A small robot carries its main circuit board on a second storey, and this deck supports that board. Positions are in mm from the middle of the axle, x to the left and y to the rear.

- Four pillars below, M3, at (±35, -96) and (±35, 30); their screws pass through board and deck.
- The board lies flat on the deck: x ±47, y -106 to 36.
- Soldered leads stick out 1.4 below the board in three fields: x ±22, y -99 to -91; x ±45, y -89 to -18 (with a cable opening and a plug hanging 11 below); x ±42, y -6 to 14. Nothing may touch them.
- Battery leads, a ribbon about 5 wide, rise past the board's edge near y -25.
- Plugging in a controller pushes the board down with about 100 N at y -50.
- Students must see the wiring below. Five a year, indoors.

Most of this deck has to be missing: the leads need air below them, and people need to look in. What remains is a frame, laser-cut from 5 mm clear cast acrylic.

The large window is 118 wide, so 12 mm stays open on each side of the board, and the battery leads rise there. With 7.5 mm side strips the deck comes to 133 wide. A bay in front clears the first field of leads, and a separate rear window clears the last.

Between the two main windows I leave a 7 mm bar at y -16 to -9, where no leads come through. It cuts the board's free span to 74 mm, or 85 mm in line with the bay, where the controller pushes. When the controller goes in, the bar takes 100 x 51/85 = 60 N. With loose ends 118 mm apart and the load spread over the board's 94 mm, that is 37 MPa, against about 70 for the acrylic. Window corners have a 3 mm radius, so cracks don't start there.

The model, in build123d:

```python
"""Upper deck."""

from build123d import *

SIDES = (1, -1)  # left, right
ACRYLIC_T = 5
M3_CLEAR = 3.4
UPPER_FRONT, UPPER_HALF, UPPER_R = -108, 66.5, 10
UPPER_REAR = 40
WINDOW_HALF, WINDOW_FRONT, WINDOW_R = 59, -90, 3
WINDOW_REAR = -16
BAY_HALF, BAY_FRONT = 26, -101  # clears the first field of leads
REAR_WINDOW_HALF, REAR_WINDOW_FRONT, REAR_WINDOW_REAR = 44, -9, 20
PILLAR_X, PILLAR_YS = 35, (-96, 30)
PILLARS = [(s * PILLAR_X, y) for y in PILLAR_YS for s in SIDES]

from_front = (Align.CENTER, Align.MIN)
with BuildPart() as deck:
    with BuildSketch():
        with Locations((0, UPPER_FRONT)):
            RectangleRounded(2 * UPPER_HALF, UPPER_REAR - UPPER_FRONT, UPPER_R, align=from_front)
        with Locations(*PILLARS):
            Circle(M3_CLEAR / 2, mode=Mode.SUBTRACT)
    extrude(amount=ACRYLIC_T)
    with BuildSketch() as windows:
        with Locations((0, WINDOW_FRONT)):
            Rectangle(2 * WINDOW_HALF, WINDOW_REAR - WINDOW_FRONT, align=from_front)
        with Locations((0, BAY_FRONT)):
            Rectangle(2 * BAY_HALF, WINDOW_REAR - BAY_FRONT, align=from_front)
        with Locations((0, REAR_WINDOW_FRONT)):
            Rectangle(2 * REAR_WINDOW_HALF, REAR_WINDOW_REAR - REAR_WINDOW_FRONT, align=from_front)
        fillet(windows.vertices(), WINDOW_R)
    extrude(amount=ACRYLIC_T, mode=Mode.SUBTRACT)

result = deck.part
```
